The longest finger of a robot hand needs a soft, non-slip cover on its hard plastic core, for a push of 10 N on smooth or oily objects. Heights z are from the finger's last joint, and y points to the palm. The core is 10.2 mm wide at z 13 with its palm face at y 4.4, 8.2 mm wide at z 30 with that face at y 5.4, and ends rounded at z 42.5. It is exposed on the palm side from about z 5.4, and all round from about z 29; elsewhere the finger's hard skin continues. The finished finger may reach z 54 and a width of 14 mm. One goes on each hand: 1,000 a year.

Use on oily objects points to NBR, which oil hardly swells or softens. A film of oil still lowers its friction, as it does with any rubber, so an oily object needs a firmer grip than a dry one. It is compression-moulded round a mandrel shaped like the core, then stripped off and bonded on.

The cover is a cap with a tongue down the palm side, so it wraps the end of the core and can't be rolled back by a push on the pad. Its surface continues the hard skin. The rubber is about 1 mm thick at the lower flanks and about 3 mm under the pad at z 38, where it has to shape itself to an object. Beyond the core's end it adds 6.3 mm, which brings the finger to z 48.8.

Six ribs, 0.8 mm wide and 0.4 mm high, cross the palm side in two groups, at z 9.5 to 16.5 and z 33 to 40. They run out in the flanks, so they leave no edge to catch.

The model, in CadQuery:

```python
"""Long tip."""

import math
import cadquery as cq

OUTER_LENGTH = 48.8
OUTER_ROWS = [(-2, 6.4, -10, 4.4, 2.6, 3, -1), (6, 6.4, -8.7, 5.2, 2.5, 3, -0.5), (13, 6.1, -7.1, 5.6, 2.5, 2.8, 0),
              (22, 5.7, -5, 5.6, 2.5, 2.6, 0.8), (30, 5.5, -3, 7.4, 2.5, 2.4, 2.4), (38, 5.3, -0.7, 9.2, 2.5, 2.4, 4.2),
              (44, 4.9, 1.2, 9.5, 2.5, 2.4, 5.3)]
STUB_ROWS = [(-3, 5.4, -9, 3.6, 2.6, 3, -1), (6, 5.4, -7.7, 4.2, 2.5, 3, -0.5), (13, 5.1, -6.1, 4.4, 2.5, 3, 0),
             (22, 4.7, -4, 4.5, 2.5, 2.8, 0.6), (30, 4.1, -1.4, 5.4, 2.5, 2.5, 2), (36, 3.3, 1.6, 6, 2.5, 2.5, 3.8),
             (40, 2.8, 2.8, 6.4, 2.5, 2.5, 4.6)]
STUB_END = 42.5
NAIL_LINE = 29.4
TIP_RIBS = (9.5, 13, 16.5, 33, 36.5, 40)
GRIP_RIB, GRIP_RIB_HIGH, GRIP_RIB_INSET = 0.8, 0.4, 0.5


def section(row, count):
    """A smooth closed outline across Z."""
    z, half, back, front, n_back, n_front, mid = row
    fine = []
    for k in range(721):
        c, s = math.cos(math.radians(k / 2 - 55)), math.sin(math.radians(k / 2 - 55))
        deep, n = (front - mid, n_front) if s > 0 else (mid - back, n_back)
        reach = (abs(c) ** n + abs(s) ** n) ** (-1 / n)
        fine.append((half * reach * c, mid + deep * reach * s))
    run = [0]
    for a, b in zip(fine, fine[1:]):
        run.append(run[-1] + math.dist(a, b))
    points = []
    i = 0
    for k in range(count):
        while run[i + 1] <= run[-1] * k / count:
            i += 1
        t = (run[-1] * k / count - run[i]) / (run[i + 1] - run[i])
        points.append(cq.Vector(*(a + (b - a) * t for a, b in zip(fine[i], fine[i + 1])), z))
    return cq.Wire.assembleEdges([cq.Edge.makeSpline(points, periodic=True, parameters=list(range(count + 1)))])


def even(rows, count):
    """Rows at even steps, on curves that pass through the given ones without overshoot."""
    steps = [math.hypot(b[0] - a[0], max(abs(v - u) for u, v in zip(a[1:4], b[1:4]))) for a, b in zip(rows, rows[1:])]
    rates = [[(v - u) / h for u, v in zip(a, b)] for a, b, h in zip(rows, rows[1:], steps)]
    slopes = [rates[0], *([2 * p * q / (p + q) if p * q > 0 else 0 for p, q in zip(a, b)] for a, b in zip(rates, rates[1:])), rates[-1]]
    out = []
    for i in range(count):
        s, k = i * sum(steps) / (count - 1), 0
        while k < len(steps) - 1 and s > steps[k]:
            s, k = s - steps[k], k + 1
        t, h = s / steps[k], steps[k]
        out.append([(1 + 2 * t) * (1 - t) ** 2 * a + t * (1 - t) ** 2 * h * p + t * t * (3 - 2 * t) * b + t * t * (t - 1) * h * q
                    for a, b, p, q in zip(rows[k], rows[k + 1], slopes[k], slopes[k + 1])])
    return out


def domed(rows, top):
    """The rows, closed by a dome that ends at top."""
    z, half, back, front, n_back, n_front, mid = rows[-1]
    return rows + [(z + (top - z) * rise, half * f, mid + (back - mid) * f, mid + (front - mid) * f, n_back, n_front, mid)
                   for rise, f in ((0.4, 0.91), (0.7, 0.73), (0.9, 0.48), (1, 0.16))]


def skin(rows, sections=12, points=24):
    return cq.Solid.makeLoft([section(row, points) for row in even(rows, sections)])


def grip_ribs(rows, heights):
    """Low ribs that follow the palm side of a rubber pad and run out in its flanks."""
    ribs = []
    for z in heights:
        _, half, _, front, _, full, mid = min(even(rows, 200), key=lambda row: abs(row[0] - z))
        crest = section((z - GRIP_RIB / 2, half - GRIP_RIB_INSET, mid - 3, front + GRIP_RIB_HIGH, full, full, mid), 24)
        ribs.append(cq.Solid.extrudeLinear(crest, [], cq.Vector(0, 0, GRIP_RIB)))
    return ribs


def tip_zone():
    """Where the rubber lies: all round the tip, and down the palm side. Its steps have draft to both sides."""
    corners = [(14, 5.4, 0), (3, 5.4, 1.5), (0.6, 9.5, 3), (2.4, NAIL_LINE - 2.4, 4), (-12, NAIL_LINE + 3, 0), (-12, 60, 0), (14, 60, 0)]
    side = cq.Face.makeFromWires(cq.Wire.makePolygon([cq.Vector(0, y, z) for y, z, _ in corners], close=True))
    for y, z, r in corners:
        if r:
            corner = cq.selectors.NearestToPointSelector((0, y, z)).filter(side.Vertices())
            side = side.fillet2D(r, corner)
    right = cq.Solid.extrudeLinear(side, cq.Vector(10, 0, -0.15))
    left = cq.Solid.extrudeLinear(side, cq.Vector(-10, 0, -0.15))
    return cq.Workplane(obj=right).union(cq.Workplane(obj=left))


rows = domed(OUTER_ROWS, OUTER_LENGTH)

part = cq.Workplane(obj=skin(rows, 36))
for rib in grip_ribs(rows, TIP_RIBS):
    part = part.union(cq.Workplane(obj=rib))
part = part.intersect(tip_zone())
part = part.cut(cq.Workplane(obj=skin(domed(STUB_ROWS, STUB_END), 26)))

result = part
```
